- Dark cover on the domed top of a toy car's body; 200,000 a year.
- Datum: body centre, y rearward, z up from the body's seam.
- It lies in a bed sunk 0.8 mm into the shell's skin. Bed half widths: 12.7 at y -62.2 (straight front edge), 18.7 at -48.5, 25.2 at -35, 30.7 at -18, 24.7 at 1, 16.2 at 21.5, 7.7 at 31.5; rounded tip at y 34.2.
- Crown of the skin: z 17.8 at y -65, 24 at -56, 28.3 at -44, 31 at -30, 32.5 from -12 to 6, 32 at 24, 28.5 at 42. Across, the skin is a superelliptic arch of exponent 4 that leans in by 2° a side. Its half widths at the seam: 21 at y -65, 25.5 at -56, 31.5 at -44, 38.5 at -30, 43 at -12, 44 at 6, 42 at 24, 35.5 at 42.
- The shell has three round wells, 4.9 mm across at the bottom, at (±10, -44) with floors at z 21.5 and at (0, 8) with its floor at z 26. Each floor is 1.3 mm thick with a 2.6 mm hole, reached from inside.
- The car also drives on its roof; the ground is then at z 38.
- 110 N pressed on the top. No fixing may show outside.

I don't want a thin dome to carry the 110 N alone, so it lies on its bed with only 0.02 mm between, and the shell takes the load. It is moulded in ABS, about 1.3 mm thick: 0.8 fills the bed and 0.5 stands proud. The highest point is then z 33, 5 mm clear of the ground when the car is on its roof.

Three posts, 4.6 mm at their tips, reach down into the wells. Tapping screws of 2.3 mm come up from inside into 1.85 mm pilots, 5.5 mm deep, and draw the cover down. About 1.5 mm of plastic stays above each pilot, so nothing breaks through the visible face.

The outline leaves 0.2 mm at the sides. The front edge stands back by 0.6 mm, because the mould's gate is there and its stub needs room.

CAD program (CadQuery, mm):

```python
"""Canopy. Three screws draw it onto its bed, which carries it when the top is pressed."""

import math
import cadquery as cq


def tan(degrees):
    return math.tan(math.radians(degrees))


DRAFT = 1
FIT = 0.1
GATE_ROOM = 0.6  # left free before the stub of a gate
SMALL_PILOT = 1.85
SMALL_BOSS = 5
SEAT_DRAFT = 0.6
BODY_END = 65
BODY_ROWS = [(-BODY_END, 21, 17.8, 21), (-56, 25.5, 24, 24), (-44, 31.5, 28.3, 25), (-30, 38.5, 31, 25), (-12, 43, 32.5, 25),
             (6, 44, 32.5, 25), (24, 42, 32, 25), (42, 35.5, 28.5, 25), (56, 27.5, 23.5, 24), (BODY_END, 22, 18.5, 21)]  # y, half width, height, depth
BODY_FULL = 4
RELIEF = 0.8  # depth of the canopy's bed
CANOPY_EDGE = [(12.5, -62), (18.5, -48.5), (25, -35), (30.5, -18), (24.5, 1), (16, 21.5), (7.5, 31.5)]
CANOPY_TIP, CANOPY_PROUD = 34, 0.5
CANOPY_FRONT = CANOPY_EDGE[0][1] + GATE_ROOM - 2 * FIT  # the front edge stands back in its bed to clear the gate's stub
CANOPY_POSTS = [((10, -44), 21.5), ((-10, -44), 21.5), ((0, 8), 26)]
CANOPY_POST_L = 5.5


def peg(at, d, tip, root, draft=DRAFT):
    """A boss or hole of diameter d at z = tip, growing by the draft toward z = root."""
    high = abs(root - tip)
    cone = cq.Solid.makeCone(d / 2, d / 2 + high * tan(draft), high, cq.Vector(*at, tip), cq.Vector(0, 0, root - tip))
    return cq.Workplane(obj=cone)


def pilot(at, d, floor, mouth):
    """A cored hole for a tapping screw, of diameter d where the screw grips."""
    return peg(at, d - 2 * (abs(mouth - floor) - 3) * tan(SEAT_DRAFT), floor, mouth, SEAT_DRAFT)


def arch(y, half, crown, full):
    """A closed section across y: a foot of 2 x half on the seam, and a superelliptic arch up to z = crown that leans in by its draft."""
    lean, turns = tan(2 * DRAFT) * crown, [k * math.pi / 400 for k in range(401)]
    rise = [math.sin(t) ** (2 / full) if 0 < k < 400 else 0 for k, t in enumerate(turns)]
    fine = [cq.Vector((half - lean * r) * math.copysign(abs(math.cos(t)) ** (2 / full), math.cos(t)), y, crown * r) for t, r in zip(turns, rise)]
    run = [0]
    for a, b in zip(fine, fine[1:]):
        run.append(run[-1] + (b - a).Length)
    points = [fine[0]]
    for k in range(1, 12):
        s = run[-1] * k / 12
        i = sum(r <= s for r in run) - 1
        points.append(fine[i] + (fine[i + 1] - fine[i]) * ((s - run[i]) / (run[i + 1] - run[i])))
    points.append(fine[-1])
    ways = [cq.Vector(-lean, 0, way * crown).normalized() * (run[-1] / 12) for way in (1, -1)]
    curve = cq.Edge.makeSpline(points, tangents=ways, parameters=list(range(13)), scale=False)
    return cq.Wire.assembleEdges([curve, cq.Edge.makeLine(fine[-1], fine[0])])


def row_at(rows, y, inset=0.0):
    """Half width, height and depth at y, on smooth curves through the rows and inset under them."""
    rates = [[(v - u) / (b[0] - a[0]) for u, v in zip(a, b)] for a, b in zip(rows, rows[1:])]
    slopes = [rates[0], *([2 * p * q / (p + q) if p * q > 0 else 0 for p, q in zip(a, b)] for a, b in zip(rates, rates[1:])), rates[-1]]
    k = min(max(sum(r[0] <= y for r in rows) - 1, 0), len(rows) - 2)
    h = rows[k + 1][0] - rows[k][0]
    t = (y - rows[k][0]) / h
    return [(1 + 2 * t) * (1 - t) ** 2 * a + t * (1 - t) ** 2 * h * p + t * t * (3 - 2 * t) * b + t * t * (t - 1) * h * q
            - inset * math.hypot(1, 6 * t * (1 - t) * (b - a) / h + (1 - t) * (1 - 3 * t) * p + t * (3 * t - 2) * q)
            for a, b, p, q in zip(rows[k], rows[k + 1], slopes[k], slopes[k + 1])][1:]


def top_hull(inset, count=16):
    """The upper half of the smooth body along y, inset under its skin."""
    start, end = BODY_ROWS[0][0], BODY_ROWS[-1][0]
    sections = []
    for k in range(count):
        y = start - 0.5 + (end - start + 1) * k / (count - 1)
        half, height, _ = row_at(BODY_ROWS, y, inset)
        sections.append(arch(y, half, height, BODY_FULL))
    return cq.Workplane(obj=cq.Solid.makeLoft(sections))


left = [(-x, y) for x, y in reversed(CANOPY_EDGE)]
canopy = (
    cq.Workplane("XY")
    .spline([*CANOPY_EDGE, (0, CANOPY_TIP), *left])
    .close()
    .extrude(50)
    .cut(cq.Workplane("XY").box(100, 10, 200).translate((0, CANOPY_FRONT - 5, 0)))
    .intersect(top_hull(-CANOPY_PROUD))
    .cut(top_hull(RELIEF - 0.02))
)

under_skin = top_hull(0.2)
for at, z in CANOPY_POSTS:
    canopy = canopy.union(peg(at, SMALL_BOSS - 0.4, z, 45).intersect(under_skin))
for at, z in CANOPY_POSTS:
    canopy = canopy.cut(pilot(at, SMALL_PILOT, z + CANOPY_POST_L, z))

result = canopy
```
